A soft actuator lies along the back of a finger and is held down at one place only, the finger's root. This part holds it there.

- It goes round a test finger of 19.7 x 10.7 mm with corners of radius 3.85, which is 0.15 mm less all round than its nominal 20 x 11 mm, and round real fingers up to 23 mm across. A therapist opens and closes it at each fitting.
- The glove ends at the root and the finger's sleeve starts 10 mm further on. The part joins the two.
- A satin tape, 10 mm wide and 0.3 mm thick, runs lengthwise under the actuator, over the finger's back. It must be held here too. The actuator's underside is 1.95 mm above the bare test finger.
- On the palm side a soft cage lies over the part, 1.15 mm from the bare test finger.
- The worst pull is 16 N, straight off the finger's back.
- It lies against skin, and 50 a year are needed.

The range of finger sizes and the frequent opening call for back-to-back hook-and-loop tape, 0.5 mm thick. It fastens to itself at any length. Its loops face the skin and its hooks face outward, as hooks would scratch. Cutting it hot seals the ends.

The tape is 10 mm wide, to fill the gap between glove and sleeve, and about 93 mm long. It laps by 31 mm on the test finger and still by 15 mm on a finger 23 mm across. There each side carries 8 N, or 8/150 = 0.05 N/mm² in shear over the lap.

The two layers of the lap lie round the palm side. Together they are 1.1 mm thick, and fit between finger and cage. On the finger's back there is only one layer. It passes over the satin tape, up against the actuator, and is sewn to both, so the pull goes straight into it. The bends follow the finger's rounded corners.

The model, in FreeCAD:

```python
"""Root band. Back-to-back hook-and-loop tape, round finger and runner (the satin tape). Its ends lap by 31 on the test finger, and by 15 on a finger of 23 across.
The origin is in the finger's middle at its root, with y toward the finger's back and z toward its tip."""

import math

import FreeCAD as App
import Part
from FreeCAD import Vector

CLOTH = 1
FINGER_W, FINGER_T, FINGER_R = 20, 11, 4
SKIN = FINGER_T / 2 + CLOTH  # from a digit's middle to the cloth's outside
TAPE_T = 0.3
BAND_W, BAND_T, BAND_HOOKS = 10, 0.5, 0.1  # the strap round a finger's root, and the room of the hooks between its two layers
LIFT = TAPE_T + BAND_T  # runner and band lie between the glove and the actuator
BAND_R = FINGER_R + CLOTH - 1.5 * BAND_T - BAND_HOOKS


def band_corners(shift=0):
    """The middle of the tape, from its outer end to its inner one, or a line shifted outward from it. On the finger's back it passes over the runner."""
    (x, y), (x_in, y_in) = ((FINGER_W / 2 + out + shift, FINGER_T / 2 + out + shift) for out in (CLOTH - BAND_T / 2, BAND_R - FINGER_R))
    end, back = FINGER_T / 2 - FINGER_R, SKIN + LIFT - BAND_T / 2 + shift
    return [Vector(*p, 0) for p in [(x, end), (x, -y), (-x, -y), (-x, back), (x_in, back), (x_in, -y_in), (-x_in, -y_in), (-x_in, end)]]


def rounded_line(corners, radius):
    """The edges of an open line with square corners, each rounded to the radius."""
    edges = []
    start = corners[0]
    for before, corner, after in zip(corners, corners[1:], corners[2:]):
        u = (before - corner).normalize()
        v = (after - corner).normalize()
        arc_start, arc_end = corner + u * radius, corner + v * radius
        arc_middle = corner + (u + v) * (radius * (1 - math.sqrt(0.5)))
        edges.append(Part.LineSegment(start, arc_start).toShape())
        edges.append(Part.Arc(arc_start, arc_middle, arc_end).toShape())
        start = arc_end
    edges.append(Part.LineSegment(start, corners[-1]).toShape())
    return edges


# every corner turns the same way, so the tape's outer side has the larger radius all along
outer, inner = band_corners(BAND_T / 2), band_corners(-BAND_T / 2)[::-1]
edges = rounded_line(outer, BAND_R + BAND_T / 2)
edges.append(Part.LineSegment(outer[-1], inner[0]).toShape())
edges += rounded_line(inner, BAND_R - BAND_T / 2)
edges.append(Part.LineSegment(inner[-1], outer[0]).toShape())
band = Part.Face(Part.Wire(edges)).extrude(Vector(0, 0, BAND_W))

result = band
Part.show(result)
```
